- Keeps spray and knocks off a servo motor on a robot's elbow; 400 a year.
- Datum: the flat seat on the elbow, and the motor's axis square to it.
- The motor stands out of the seat: 88 mm square up to 34 mm, then a 65 mm round encoder up to 60 mm.
- Round the motor the seat is open: a 122 mm well, which at the top front runs into the elbow's neck. The leads come from there, and the neck is open to the hall.
- Another drive stands over the front of the cover, from 39 mm ahead of the axis and 61 mm above it.
- The covered motor's two sockets face forward, 41 mm from the axis and 47 mm above the seat, 25 mm apart. Leads of 7 and 5 mm leave them and must turn down toward the elbow inside the cover.
- Three M4 threads in the seat at radius 66 mm: 160°, 200° and 270°, counted from the front through the top.
- It comes off for service many times, and its screws must stay tight.
- Unheated hall, 0 to 45 °C.

A light shell with no load on it suits ABS, injection moulded with 3 mm walls and 1.5° of draft, so that it leaves the mould in one pull.

The plan is a wedge. Three sides lie 52 mm from the axis, which leaves about 4 mm round the motor's body. The front slants out from 52 mm at the bottom to 99 mm at the top. That gives the leads about 24 mm in front of the lower socket and 35 mm in front of the upper one to bend down. The cover is 90 mm high.

A 3 mm flange, part of a 145 mm disc, reaches the three threads behind and below the box. Its holes are 7 mm wide and take collared steel bushes. The screws then clamp steel on metal, since plastic under a screw head would creep and let it loosen. The holes are drilled in a jig after moulding.

The motor's well reaches 61 mm above the axis, but the box's top side ends at 52 mm. Alone, the box would leave a gap 9 mm high and 2 × √(61² − 52²) = 64 mm wide for spray from above. So the flange runs on over the top, to 67 mm from the axis, and laps the seat there by 6 mm. It clears the drive above by √(39² + 61²) − 67 = 5 mm, also while the cover is drawn off. The elbow's designer is asked to mill the seat up to 70 mm above the axis instead of 54 mm, since the flange would otherwise meet the raw casting. The leads' way through the neck stays open below the seat, so the motor and its plugs must themselves be rated IP54 or better.

The model, in CadQuery:

```python
"""Cover for the motor of J3, the robot's third axis.

x runs forward, z up, and y outward along the motor's axis; the seat lies at y = 52.
"""

import math
import cadquery as cq

DRAFT = 1.5
BUSH_COLLAR_D = 7  # the holes for collared steel bushes

COWL_WALL = 3
BARREL_D = 146
BARREL_END = 52
WELL_D, WELL_LAP = 122, 6  # the motor's well in the seat, and how far the flange laps its rim over the top
J3_COVER_BOLTS = [
    (66 * math.cos(math.radians(a)), 66 * math.sin(math.radians(a))) for a in (160, 200, 270)
]
J3_COVER_END = 142
J3_COVER_PLAN = [(-52, -52), (52, -52), (99, 52), (-52, 52)]

# Drawn in (x, z); the normal of XZ is -y, so outward extrusions are negative.
rim = cq.Workplane("XZ", origin=(0, BARREL_END, 0))
height = J3_COVER_END - BARREL_END


def cup(plan, height, draft, radius):
    """A drafted block with its far edge rounded."""
    return (
        rim.placeSketch(plan)
        .extrude(-height, taper=draft)
        .faces(">Y")
        .edges()
        .fillet(radius)
    )


plan = (
    cq.Sketch()
    .polygon(J3_COVER_PLAN + J3_COVER_PLAN[:1])
    .vertices("<X or <Y")
    .fillet(9)
    .reset()
    .vertices(">X")
    .fillet(7)
    .reset()
)
inset = cq.Sketch().face(plan.wires().val().offset2D(-COWL_WALL)[0])
plan.reset()

flange = (
    rim.circle((BARREL_D - 1) / 2)
    .extrude(-COWL_WALL, taper=3)
    .intersect(
        rim.center(0, -21).rect(180, 138).extrude(-COWL_WALL, taper=3)
    )
    # over the top it shuts the well, and clears the drive above
    .union(rim.circle(WELL_D / 2 + WELL_LAP).extrude(-COWL_WALL, taper=3))
)

outside = cup(plan, height, DRAFT, 6).union(flange)
inside = cup(inset, height - COWL_WALL, DRAFT, 6 - COWL_WALL)
bushes = rim.pushPoints(J3_COVER_BOLTS).circle(BUSH_COLLAR_D / 2).extrude(-COWL_WALL)

result = outside.cut(inside).cut(bushes)
```
